A small swivel caster hangs from its dolly by this piece, which also holds the two ball races together. Take the flat back of the upper race as zero, with up positive. That race has a 9.2 mm bore, is 1.5 mm thick and is flat to 19.9 mm across. The lower race has a 7.2 mm bore, and its 1.5 mm centre must be held for good with its top at −6.0 mm, however hard it is fastened. Above, two washers with bores of 10.2 and 10.5 mm fill 7.6 to 11.8 mm, and a brass M10 × 1.5 insert runs from there to 27.8 mm. A flat spanner up to 6 mm thick tightens it between race and washers. The wheel brings 400 N, 22 mm off the axis, and its tread passes 11 mm below zero. It gets wet; 250,000 a year.

The wheel's offset puts 400 × 22 = 8.8 N·m into the thread, which is 165 MPa in an M10 core of 8.16 mm.

At 250,000 a year I cold-head it from C10C steel, roll the thread and zinc plate it. Everything is then in one piece: thread, hexagon, collar and kingpin.

The 19 mm collar backs the upper race over nearly all of its flat. Above it, a 14 mm hexagon stands 6.4 mm clear for the spanner, and its top face presses on the washers. The thread starts 1.5 mm above the hexagon, so the rolling dies stay clear of it.

Below the collar the kingpin is 9 mm thick, then steps down to 7 mm at −6.0 mm. The lower race sits against that shoulder, and the end is riveted over it to a 10 mm head. The shoulder, not the riveting force, sets the bearing's play. The end stays soft for riveting.

The part in CadQuery (millimetres):

```python
"""Stem. Thread, hexagon, collar and kingpin in one; the kingpin's end is riveted over the lower race.

Heights are above the ground, with up positive; the brief's zero, the flat back of the upper race, is at COLLAR_Z = 61.42.
"""

import cadquery as cq
from math import cos, radians

FOOT_Z = 69  # top of the hexagon, where the washers begin; a spanner 6 thick fits between here and the collar
CROWN_Z = 57.5
SHEET = 1.5
BALL_D = 3.5
STEP_ANGLE = 46
CAP_T = 1.5
CAP_BEND = 3
SWIVEL_PLAY = 0.3  # under the lower row, so that riveting can't jam the bearing
UPPER_DISH = 40
LOWER_DISH = 50
TRACK = BALL_D / 2 + 0.02
UPPER_Z = CROWN_Z + TRACK
LOWER_Z = UPPER_Z - (2 * TRACK + SHEET) * cos(radians(STEP_ANGLE))
COLLAR_Z = UPPER_Z + TRACK + CAP_T - (TRACK + CAP_BEND) * (1 - cos(radians(UPPER_DISH)))
SEAT_Z = LOWER_Z - SWIVEL_PLAY - TRACK + (TRACK + CAP_BEND) * (1 - cos(radians(LOWER_DISH)))
THREAD_D, THREAD_PITCH, THREAD_L, THREAD_CHAMFER = 10, 1.5, 20, 1  # M10 x 20 caster stem
COLLAR_D, COLLAR_T, HEX_AF = 19, 1.2, 14  # the collar backs the upper race, and the hexagon takes the spanner and presses on the washers
KINGPIN_D = 9
TAIL_D = 7
KINGPIN_HEAD_D = 10
KINGPIN_HEAD_H = 1.6

tip, neck, rivet = FOOT_Z + THREAD_L, FOOT_Z + THREAD_PITCH, SEAT_Z - CAP_T
stem = (
    cq.Workplane("XZ")
    .moveTo(0, rivet - KINGPIN_HEAD_H)
    .lineTo(KINGPIN_HEAD_D / 2 - KINGPIN_HEAD_H / 2, rivet - KINGPIN_HEAD_H)
    .tangentArcPoint((KINGPIN_HEAD_H / 2, KINGPIN_HEAD_H / 2), relative=True)
    .lineTo(KINGPIN_HEAD_D / 2, rivet)
    .lineTo(TAIL_D / 2, rivet)
    .lineTo(TAIL_D / 2, SEAT_Z)
    .lineTo(KINGPIN_D / 2, SEAT_Z)
    .lineTo(KINGPIN_D / 2, neck)
    .lineTo(THREAD_D / 2, neck)
    .lineTo(THREAD_D / 2, tip - THREAD_CHAMFER)
    .lineTo(THREAD_D / 2 - THREAD_CHAMFER, tip)
    .lineTo(0, tip)
    .close()
    .revolve(360, (0, 0), (0, 1))
)
hexagon = (
    cq.Workplane("XY", origin=(0, 0, COLLAR_Z))
    .polygon(6, HEX_AF / cos(radians(30)))
    .extrude(FOOT_Z - COLLAR_Z)
)
collar = cq.Workplane("XY", origin=(0, 0, COLLAR_Z)).circle(COLLAR_D / 2).extrude(COLLAR_T)

result = stem.union(hexagon).union(collar)
```
